Design the foot of an 80 kg walking robot (payload included), four a year. The datum is the ankle's centre, with y pointing back and z up; the floor is at z = −100. A six-axis force sensor, 58 mm in diameter, stands on the foot with its underside at z = −60. It has four M4 threads on a 48 mm circle, at 30° to either side of the y axis, and a 3 mm dowel hole at y = 24. Four replaceable pads, each 22 × 32 mm, touch the floor at x = ±40, y = −123 and y = 77; each is a 4 mm rubber on a 4 mm threaded holder, M5. The sensor's amplifier, 34 × 44 × 11 mm, must ride in front of the sensor and is held by two M5 screws, 24 mm apart and 11 mm in front of its case, in a lug that adjoins it. Landing puts 1,570 N on the two front pads. The hips are 220 mm apart, so the feet must pass each other.

Landing on the toes bends the foot between front pads and sensor, so it needs depth there and little elsewhere. I mill it from one 7075-T6 block.

The sole is 10 mm thick and 240 mm long, waisted in the middle. A hollow instep, 68 mm wide, rises from it to the sensor. Its front pocket takes the amplifier between side walls of 7 mm. At y = −23 a second pocket, from below, thins them to 5 mm, at 40 mm high. Alone they would carry 1,570 × 100 = 157 N m there: with 2 × 5 × 40² / 6 = 2,667 mm³ that is 59 MPa, low for this alloy.

The sensor sits in a 4 mm deep pilot with one pressed pin to clock it. The pocket from below leaves an 8 mm web under it and lets the M4 screws in. Each pad holder lies 4 mm deep in the sole, so its pocket takes the sideways push, and one M5 from above releases a worn pad. At the heel the sole's corners are rounded to 12 mm, which leaves the two rear pockets a rim of 1.5 mm: the 20 mm of the toe corners would cut 0.8 mm into these pockets and open their rims over 9 mm.

CAD program (build123d, mm):

```python
"""Foot."""

import math
from types import SimpleNamespace as Sizes
from build123d import *

ANKLE_Z = 100
EDGE = 0.4  # lead-in on turned edges and on the mouths of bores
SLIP, TIGHT = 0.04, 0.02  # play of a pilot or journal, and interference of a press fit
DOWEL_D, DOWEL_LENGTH, DOWEL_OUT = 3, 8, 3  # the pins that clock a joint, and how far they stand out
METRIC = {2: (0.4, 2.4, 3.8, 1.5), 2.5: (0.45, 2.9, 4.5, 2), 3: (0.5, 3.4, 5.5, 2.5), 4: (0.7, 4.5, 7, 3),
          5: (0.8, 5.5, 8.5, 4), 6: (1, 6.6, 10, 5), 8: (1.25, 9, 13, 6), 10: (1.5, 11, 16, 8)}
CROSS = Sizes(tag="10", pin=10, gap=16, ear=10, outside=28, ear_r=13, throat=32, long_pin=50, short_pin=20, bush=(10, 12, 10, 18), clip=(13, 1, 1.7, 13.6), shim_bore=7)
SUB, CUT = Mode.SUBTRACT, Mode.INTERSECT
X, Y, Z = Vector(1, 0, 0), Vector(0, 1, 0), Vector(0, 0, 1)
SIDES = (1, -1)


def polar(r, degrees, u=0.0, v=0.0):
    return u + r * math.cos(math.radians(degrees)), v + r * math.sin(math.radians(degrees))


def outline(*corners):
    """A face through corners (u, v) or (u, v, radius)."""
    bends = []
    for k, (u, v, *r) in enumerate(corners):
        p = Vector(u, v)
        a, b = ((Vector(*corners[(k + step) % len(corners)][:2]) - p).normalized() for step in (-1, 1))
        half, r = math.radians(a.get_angle(b)) / 2, r[0] if r else 0
        bends.append((p + a * (r / math.tan(half)), p + (a + b).normalized() * (r / math.sin(half) - r), p + b * (r / math.tan(half))) if r else (p, p, p))
    edges = []
    for (a, m, b), following in zip(bends, bends[1:] + bends[:1]):
        edges += [Edge.make_three_point_arc(a, m, b)] if (a - b).length > 1e-6 else []
        edges += [Edge.make_line(b, following[0])] if (following[0] - b).length > 1e-6 else []
    return Face(Wire(edges))


def rect(u0, u1, v0, v1, r=0):
    return outline((u0, v0, r), (u1, v0, r), (u1, v1, r), (u0, v1, r))


def twin(*half):
    """A face that is symmetric about u = 0, from the corners of its right half."""
    return outline(*half, *((-u, *rest) for u, *rest in reversed(half) if u))


def slabs(plane, way, faces, spans, mode):
    """Extrudes each face of the plane over each span along way."""
    faces = faces if isinstance(faces, list) else [faces]
    add([Solid.extrude(Pos(way * a) * (plane * face), way * (b - a)) for face in faces for a, b in spans], mode=mode)


def across(faces, *spans, mode=Mode.ADD):
    """Extrudes a side view (y, z) along X."""
    slabs(Plane.YZ, X, faces, spans, mode)


def upward(faces, *spans, mode=Mode.ADD):
    """Extrudes a plan (x, y) along Z."""
    slabs(Plane.XY, Z, faces, spans, mode)


def spot(x, y, z, way=Z):
    """A place whose z points along way; its x stays the piece's x, or is the piece's y on a side face."""
    return Plane((x, y, z), Y if abs(way.X) > 0.9 else X - way * way.X, way).location


def rod(d, z0, z1):
    return Solid.make_cylinder(d / 2, z1 - z0, Plane((0, 0, z0)))


CUTS = []  # the machined features of the pieces built so far, in their order


def machined(part, kind, places, tool, **sizes):
    CUTS.append(Sizes(before=part.part, kind=kind, places=places, **sizes))
    add([place * tool for place in places], mode=SUB)


def drill_bit(*steps):
    """The room that drills leave: steps (diameter, z) from the top down, and a point of 140 degrees."""
    (d, z), (_, top) = steps[-1], steps[0]
    corners = [(0, 0, top), *((d / 2, 0, z) for d, z in steps), (0, 0, z - d / 2 * math.tan(math.radians(20)))]
    return Solid.revolve(Face(Wire.make_polygon(corners)), 360, Axis.Z)


def drill(part, places, d, depth, flat=False):
    machined(part, "drill", places, rod(d, -depth, 0.5) if flat else drill_bit((d, 0.5), (d, -depth)), d=d, depth=depth, flat=flat)


def clearance(part, places, size, depth):
    drill(part, places, METRIC[size][1], depth + 0.5)


def ream(part, places, size, depth, blind=False, press=True, lead=False):
    """For a pin or bush of that size, pressed in with 0.02, or with 0.03 from size 10 on."""
    d = size - press * TIGHT * (1.5 if size >= 10 else 1)
    tool = drill_bit((d, 0.5), (d, -depth - 1.2)) if blind else rod(d, -depth - 0.5, 0.5)
    machined(part, "ream", places, tool, d=d, depth=depth)
    if lead:
        lead_in(part, places, d)


def tap(part, places, size, depth, pitch=None):
    """A thread of that depth, over a core hole that is 1.6 pitches deeper."""
    pitch = pitch or METRIC[size][0]
    core, bottom = size - pitch, depth + 1.6 * pitch
    machined(part, "tap", places, drill_bit((size, 0.5), (size, -depth), (core, -depth), (core, -bottom)), d=size, pitch=pitch, depth=depth, bottom=bottom)


def seat(part, places, d, height, fit=False):
    """A round, flat-bottomed seat with its floor at each place; a fit is finished with the boring head."""
    machined(part, "seat", places, rod(d, 0, height), d=d, height=height, fit=fit)


def lead_in(part, places, d, size=EDGE):
    """A chamfer or countersink on the mouth of a bore, which lies at each place."""
    machined(part, "chamfer", places, Pos(Z=-size - EDGE) * Solid.make_cone(d / 2 - EDGE, d / 2 + size + 0.1, size + EDGE + 0.1), d=d, size=size)


def dowel_holes(part, places, press):
    """The hole that a dowel is pressed into, or the one that slips over it."""
    ream(part, places, DOWEL_D + TIGHT * (not press), DOWEL_LENGTH - DOWEL_OUT if press else DOWEL_OUT, blind=True, press=press)


def pocket(part, place, face, height):
    """A milled pocket or slot with its floor at the place."""
    machined(part, "pocket", [place], Solid.extrude(face, Z * height), face=face, height=height)


SENSOR_D, SENSOR_T, SENSOR_PCD, FORK_T = 58, 20, 48, 8
SENSOR_Z = -CROSS.throat - FORK_T - SENSOR_T
PAD_SPAN, PAD_Y, PAD_T, SOLE_T = (80, 200), -23, 4, 10
AMPLIFIER_AT = Pos(0, -79, PAD_T - ANKLE_Z + 4)
TOE_SCREWS, TOE_SCREW = [Pos(s * 12, -33) for s in SIDES], (5, 8, 15)  # from the amplifier's middle; size, length and washer
PADS = [Pos(a * PAD_SPAN[0] / 2, PAD_Y + b * PAD_SPAN[1] / 2, PAD_T - ANKLE_Z) for a in SIDES for b in SIDES]  # on the sole
SENSOR_SCREWS, SENSOR_DOWELS = ([polar(SENSOR_PCD / 2, a) for a in angles] for angles in ((60, 120, 240, 300), (90, 270)))


def pad_outline(more=0):
    return rect(-11 - more, 11 + more, -16 - more, 16 + more, 8 + more)


sole, deck = PAD_T - ANKLE_Z, PAD_T - ANKLE_Z + SOLE_T
with BuildPart() as foot:
    upward(twin((58, -143, 20), (60, -88, 50), (42, -15, 130), (55, 55, 50), (52, 97, 12)), (sole, deck))  # the heel's corners leave a rim of 1.5 round the pads' pockets
    with BuildPart(mode=Mode.PRIVATE) as instep:
        across(outline((-132, sole), (88, sole), (88, deck + 4), (44, SENSOR_Z + 4, 30), (-44, SENSOR_Z + 4, 60), (-132, deck + 4)), (-40, 40))
        upward(twin((34, -132, 14), (34, 88, 14)), (sole, 0), mode=CUT)
    add(instep.part)
    seat(foot, [Pos(Z=SENSOR_Z)], SENSOR_D + SLIP, 5)
    dowel_holes(foot, [Pos(*SENSOR_DOWELS[0], SENSOR_Z)], press=True)
    pocket(foot, Pos(Z=AMPLIFIER_AT.position.Z), rect(-27, 27, -124, -38, 9), 40)
    tap(foot, [AMPLIFIER_AT * p for p in TOE_SCREWS], TOE_SCREW[0], AMPLIFIER_AT.position.Z - sole + 2)
    pocket(foot, spot(0, 0, SENSOR_Z - 8, -Z), rect(-29, 29, -50, 32, 9), SENSOR_Z - 7 - sole)
    clearance(foot, [Pos(*p, SENSOR_Z) for p in SENSOR_SCREWS], 4, 8)
    for pad in PADS:
        pocket(foot, pad * spot(0, 0, PAD_T, -Z), pad_outline(0.3), PAD_T + 0.5)
    clearance(foot, [pad * spot(0, 0, PAD_T, -Z) for pad in PADS], 5, SOLE_T)

result = foot.part
```
